A quadcopter's low-battery buzzer, 9 mm across and 5.5 mm long, is held by this part on top of a 2 mm bottom plate. One 2.2 x 6.5 mm tapping screw comes up through the plate and is the only fixing. The buzzer's axis lies level, fore and aft; its sound leaves at the front and its two leads at the back. The buzzer weighs 0.8 g, is pushed in by hand, and must stay put through crashes and vibration. 3,000 holders are made a year.

With one screw and a 0.8 g load, a small soft block is enough. In TPU the bore can be 8.8 mm, 0.2 mm under the buzzer, so friction holds it without glue or a clip. The bore runs right through the 7 mm length, which lets sound out at the front and leads out at the back.

The axis sits 9.6 mm above the plate. That leaves 5.2 mm of solid foot under the bore, and the screw reaches 4.5 mm into it, so its tip stops 0.7 mm short of the bore. The pilot hole is 1.7 mm. The block is 11.2 mm wide with a rounded top, which leaves a wall of 1.1 to 1.2 mm round the bore after draft. It is injection moulded and pulled along the bore; one slide forms the foot and the pilot hole.

The part in build123d (millimetres):

```python
"""Buzzer holder, drawn in its place on the aircraft: x runs from nose to tail, and the bottom plate's top, on which it stands, is at z = 7."""

from build123d import *

SKID_T = 5
BOTTOM_T = 2
GUARD_Z = SKID_T + BOTTOM_T
DRAFT = 1  # degrees, on the sides and top; the block narrows toward the front
GRIP = 0.2  # the bore's diameter is this much under the buzzer's
BUZZER_X = -30.5
BUZZER_Z = 16.6
BUZZER_D = 9
HOLDER_L, HOLDER_W, HOLDER_SCREW_X, HOLDER_PILOT_D = 7, 11.2, -31.5, 1.7


def outline(corners):
    """A face through corners (x, y, radius)."""
    with BuildSketch() as face:
        Polygon(*[c[:2] for c in corners], align=None)
        for x, y, radius in corners:
            if radius:
                fillet(face.vertices().sort_by_distance((x, y))[0], radius)
    return face.sketch if face.face().normal_at().Z > 0 else Sketch([-face.face()])


def across_y(corners):
    """The corners and their mirror image in the y axis."""
    return corners + [(-x, y, r) for x, y, r in reversed(corners) if x]


BASE = (Align.CENTER, Align.CENTER, Align.MIN)

with BuildPart() as holder:
    with BuildSketch(Plane.YZ.offset(BUZZER_X + HOLDER_L / 2)):
        add(outline(across_y([(HOLDER_W / 2, GUARD_Z - 1, 0), (HOLDER_W / 2, BUZZER_Z + HOLDER_W / 2, HOLDER_W / 2 - 0.1)])))
    extrude(amount=-HOLDER_L, taper=DRAFT)
    split(bisect_by=Plane.XY.offset(GUARD_Z))
    with Locations(Plane((BUZZER_X, 0, BUZZER_Z), z_dir=(1, 0, 0))):
        Cylinder((BUZZER_D - GRIP) / 2, HOLDER_L, mode=Mode.SUBTRACT)
    with Locations((HOLDER_SCREW_X, 0, GUARD_Z)):
        Cylinder(HOLDER_PILOT_D / 2, BUZZER_Z - GUARD_Z, align=BASE, mode=Mode.SUBTRACT)

result = holder.part
```
